Design the rear closure of a small brushed motor, 1,000,000 a year; it carries the rotor's rear bearing and both solder terminals, insulated from the steel can. The can is 12 mm round with flats 10 mm apart (x runs along the flats) and a 0.5 mm wall; its +y flat has a notch 1.7 wide and 1.5 deep, and two 1 mm tabs at +x and -x, cut 1.3 mm deep into the rim, fold inward by 50 degrees from 1.1 mm inside it, round a 0.3 mm radius, to hold the closure. Measured from the can's rim, the bearing (3.02 across, 1.4 long) lies 0.4 to 1.8 mm behind it and the 0.985 mm shaft ends 2.1 mm behind; the terminals are 1.52 x 0.3 mm at x = ±3.8, with barbs 1.66 across and heads 2.5 wide that reach 2.1 mm into the can, and they must stay put while a customer solders leads to them and can tell which is positive.

One moulding in PA6-GF30 does the insulating, locating and holding; the glass keeps it stiff near a soldering iron. A 1 mm flange follows the can's outline. Its spigot, 2.1 mm long, fits the can with 0.02 mm of play all round, and its ends stand behind the terminal heads, so brush pressure can't tilt them. A tapered key in the notch allows only one way round.

The bearing sits in a 5 mm boss. Six ribs on a 2.97 mm circle grip its 3.02 mm outside, which asks less of the moulding's accuracy than a plain press fit. Behind it a 0.5 mm floor has a 1.5 mm hole, and the shaft ends 0.2 mm inside the boss.

Sloping pockets at the sides give the folded tabs a ledge. The terminal slots are 1.5 x 0.3 mm, for a press fit. A dimple 1.3 mm across marks the positive side. The flange and boss have 1 degree of draft.

The model, in CadQuery:

```python
"""End cap. The face that meets the can's rim lies on z = 0; the spigot points to +z."""

import cadquery as cq
from math import radians, tan

END_PLAY = 0.05
LEAD_IN = 0.1
DRAFT = 1  # degrees
CAN_D, CAN_FLATS, CAN_L = 12.0, 10.0, 14.1
CAN_T = 0.5
CAN_BLEND_R = 0.9
TAB_L = 1.3
TAB_ROOT = 0.2
TAB_R = 0.3
TAB_ANGLE = 50
CAP_T, CAP_BOSS_D, CAP_BOSS_H, CAP_HOLE_D = 1.0, 5.0, 1.3, 1.5
CAP_PLAY, SPIGOT_L, SPIGOT_WALL, SPIGOT_LEAD_IN, CAP_FILLET = 0.02, 2.1, 0.8, 0.25, 0.25
SEAT_D, CRUSH_D, CRUSH_R, CRUSH_RIBS = 3.1, 2.97, 0.3, 6  # ribs in its seat grip the rear bush
KEY_W, KEY_L, KEY_FLANK = 1.6, 1.2, 82
POCKET_X, POCKET_W = 4.8, 2.1
DIMPLE_X, DIMPLE_Y, DIMPLE_D, DIMPLE_DEPTH = 3.7, 2.8, 1.3, 0.35  # marks the positive terminal
TERMINAL_X = 3.8
TERMINAL_W = 1.5
TERMINAL_T = 0.3
TERMINAL_HEAD_W = 2.5
ROTOR_BUSH_L = 1.4
COIL_END = 1.05
INSULATOR_T = 0.6
SLEEVE_PROUD = 0.25
INSULATOR_L = INSULATOR_T + COIL_END + SLEEVE_PROUD
HUB_FLANGE_T = 0.7
SEGMENT_T = 0.2
SEGMENT_L = 2.3
HUB_L = HUB_FLANGE_T - SEGMENT_T + SEGMENT_L + END_PLAY
CONE_L = 0.65
STACK_Z = -9.0
HUB_Z = STACK_Z - INSULATOR_L
CONE_Z = HUB_Z - HUB_L
REAR_BUSH_Z = CONE_Z - CONE_L - 2 * END_PLAY - ROTOR_BUSH_L


def can_outline(inset=0.0):
    """The motor's section, a circle with two flats, drawn so far inside the can's skin."""
    return (
        cq.Sketch()
        .circle(CAN_D / 2 - inset)
        .rect(2 * CAN_D, CAN_FLATS - 2 * inset, mode="i")
        .clean()
        .reset()
        .vertices(">Y or <Y")
        .fillet(CAN_BLEND_R - inset)
        .reset()
    )


def trapezoid(width, height, flank):
    """Corners of a trapezoid that stands on the origin, with flanks at that angle to its base."""
    top = width / 2 - height / tan(radians(flank))
    return [(-width / 2, 0), (width / 2, 0), (top, height), (-top, height)]


def tab_pockets(reach):
    """The room over the two ledges that the can's tabs are staked on, out to that radius."""
    wall_r = CAN_D / 2 - CAN_T
    ledge_z = TAB_L - TAB_ROOT - TAB_R * tan(radians(TAB_ANGLE / 2))
    foot_z = ledge_z - (wall_r - POCKET_X) / tan(radians(TAB_ANGLE))
    ring = (
        cq.Workplane("XZ")
        .polyline([(POCKET_X, -CAP_T), (reach, -CAP_T), (reach, ledge_z), (wall_r, ledge_z), (POCKET_X, foot_z)])
        .close()
        .revolve(360, (0, 0, 0), (0, 1, 0))
    )
    bar = (
        cq.Workplane("YZ", origin=(0, 0, -CAP_T))
        .polyline(trapezoid(POCKET_W, CAP_T + TAB_L, 90 - 3 * DRAFT))
        .close()
        .extrude(2 * reach, both=True)
    )
    return ring.intersect(bar)


cap = (
    cq.Workplane("XY")
    .placeSketch(can_outline())
    .extrude(-CAP_T, taper=DRAFT)
    .faces("<Z")
    .edges()
    .chamfer(LEAD_IN)
)

# bearing boss
boss = (
    cq.Workplane("XY", origin=(0, 0, -CAP_T))
    .circle(CAP_BOSS_D / 2)
    .extrude(-CAP_BOSS_H, taper=DRAFT)
    .faces("<Z")
    .edges()
    .chamfer(LEAD_IN)
)
cap = cap.union(boss).edges(cq.selectors.NearestToPointSelector((0, 0, -CAP_T))).fillet(CAP_FILLET)

# spigot; its ends back the terminals
bore = (
    cq.Workplane("XY")
    .circle(CAN_D / 2 - CAN_T - CAP_PLAY - SPIGOT_WALL)
    .extrude(SPIGOT_L)
    .intersect(
        cq.Workplane("XY").box(
            2 * TERMINAL_X + TERMINAL_T,
            CAN_FLATS - 2 * (CAN_T + CAP_PLAY + SPIGOT_WALL),
            SPIGOT_L,
            centered=(True, True, False),
        )
    )
)
spigot = (
    cq.Workplane("XY")
    .placeSketch(can_outline(CAN_T + CAP_PLAY))
    .extrude(SPIGOT_L)
    .faces(">Z")
    .edges()
    .chamfer(SPIGOT_LEAD_IN)
    .cut(bore)
)
mid_wall_y = CAN_FLATS / 2 - CAN_T - SPIGOT_WALL / 2
cap = (
    cap.union(spigot)
    .edges()
    .filter(lambda e: abs(e.Center().z) < 1e-3 and TERMINAL_HEAD_W < abs(e.Center().y) < mid_wall_y)
    .fillet(CAP_FILLET)
)

key = (
    cq.Workplane("XZ", origin=(0, CAN_FLATS / 2, 0))
    .polyline(trapezoid(KEY_W, KEY_L, KEY_FLANK))
    .close()
    .extrude(CAN_T + SPIGOT_WALL / 2)
)
cap = cap.union(key).cut(tab_pockets(CAN_D))

# bush seat
seat_depth = REAR_BUSH_Z + CAN_L
ribs = (
    cq.Workplane("XY")
    .polarArray(CRUSH_D / 2 + CRUSH_R, 0, 360, CRUSH_RIBS)
    .circle(CRUSH_R)
    .extrude(seat_depth)
)
seat = cq.Workplane("XY").circle(SEAT_D / 2).extrude(seat_depth).cut(ribs)

result = (
    cap.cut(seat)
    .copyWorkplane(cq.Workplane("XY"))
    .hole(CAP_HOLE_D)
    .copyWorkplane(cq.Workplane("XY"))
    .rarray(2 * TERMINAL_X, 1, 2, 1)
    .rect(TERMINAL_T, TERMINAL_W)
    .cutBlind(-CAP_T)
    .copyWorkplane(cq.Workplane("XY", origin=(DIMPLE_X, DIMPLE_Y, -CAP_T)))
    .circle(DIMPLE_D / 2)
    .cutBlind(DIMPLE_DEPTH)
)
```
